A pair of these hangs a garden tool rack on its hitch shank by two 12 mm cross pins. Measured from the lower front corner of the rack's base bar, a steel box 57 mm deep and 60 mm high, the upper pin is 22 mm ahead and 18 mm up; the lower is 42 mm back and 33.5 mm down. The shank is 45 mm wide and passes between the pair. When the vehicle brakes, each pin loads each part with about 0.5 kN. Off the vehicle the rack hangs with its front to a wall, so nothing may reach more than 50 mm ahead of the bar. It must survive rain and soil, and 4,000 are needed yearly.

Both pins sit in one plate, so their spacing comes straight from the cutting program and not from a weld jig. Laser-cut 3 mm S235 is enough: a pin bears with 500 / (3 x 12) = 14 MPa.

The plate wraps the bar's front and underside, which gives it two long weld lines at right angles. The front arm runs 57 mm up the box and tapers from the upper eye to 9 mm at its top.

The eyes have a 15 mm radius. That leaves 8.6 mm of steel round each 12.7 mm hole and keeps the plate within 37 mm of the bar's front. A band as wide as the eyes joins them; the bar's corner cuts it to about 15 mm. Coated, the holes leave 0.5 mm of play on the pins.

The pair is set 47 mm apart, 1 mm clear of the shank on each side.

The part in FreeCAD (millimetres):

```python
"""Cheek plate. Wraps the base's front and underside. Drawn flat: x runs to the rack's rear, and y up. Origin: 56 mm under the base's lower front corner, level with the shank's underside."""

import math
import FreeCAD as App
import Part
from FreeCAD import Vector

SHANK = 45
SHANK_GAP = 11  # between the shank's top and the base's underside
PLATE = 3
CHEEK_TOP, CHEEK_NOSE = 57, 9  # above the base's underside; flat at its top
EYE_R = 15  # round the pins
CORNER_R = 3
PIN_HOLE = 12.7
LOWER_PIN_Y = 42
UPPER_PIN_Y, UPPER_PIN_RISE = -22, 18  # above the base's underside
BASE_Z = SHANK + SHANK_GAP
UPPER_PIN = Vector(UPPER_PIN_Y, BASE_Z + UPPER_PIN_RISE, 0)
LOWER_PIN = Vector(LOWER_PIN_Y, SHANK / 2, 0)


def eye_point(centre, angle):
    """The point at an angle, in radians, on the eye round a pin."""
    return centre + Vector(EYE_R * math.cos(angle), EYE_R * math.sin(angle), 0)


def tangent_point(point, centre, side):
    """Where a line from the point touches the eye round a pin; side is 1 or -1."""
    d = point - centre
    return eye_point(centre, math.atan2(d.y, d.x) + side * math.acos(EYE_R / d.Length))


nose, rear = Vector(-CHEEK_NOSE, BASE_Z + CHEEK_TOP, 0), LOWER_PIN_Y + EYE_R
# square to the line between the pins, on its lower side
underside = math.atan2(LOWER_PIN.y - UPPER_PIN.y, LOWER_PIN.x - UPPER_PIN.x) - math.pi / 2

upper_start = tangent_point(nose, UPPER_PIN, 1)
upper_end = eye_point(UPPER_PIN, underside)
lower_start = eye_point(LOWER_PIN, underside)
lower_end = Vector(rear, LOWER_PIN.y, 0)

edges = Part.makePolygon([
    lower_end,
    Vector(rear, BASE_Z, 0),
    Vector(0, BASE_Z, 0),
    Vector(0, nose.y, 0),
    nose,
    upper_start,
]).Edges
edges.append(Part.Arc(upper_start, eye_point(UPPER_PIN, math.pi), upper_end).toShape())
edges.append(Part.makeLine(upper_end, lower_start))
edges.append(Part.Arc(lower_start, eye_point(LOWER_PIN, -math.pi / 2), lower_end).toShape())

cheek = Part.Face(Part.Wire(edges)).extrude(Vector(0, 0, PLATE))

nose_middle = nose + Vector(0, 0, PLATE / 2)
nose_edge = min(cheek.Edges, key=lambda e: e.CenterOfMass.distanceToPoint(nose_middle))
cheek = cheek.makeFillet(CORNER_R, [nose_edge])

for pin in (UPPER_PIN, LOWER_PIN):
    cheek = cheek.cut(Part.makeCylinder(PIN_HOLE / 2, PLATE, pin))

result = cheek
Part.show(result)
```
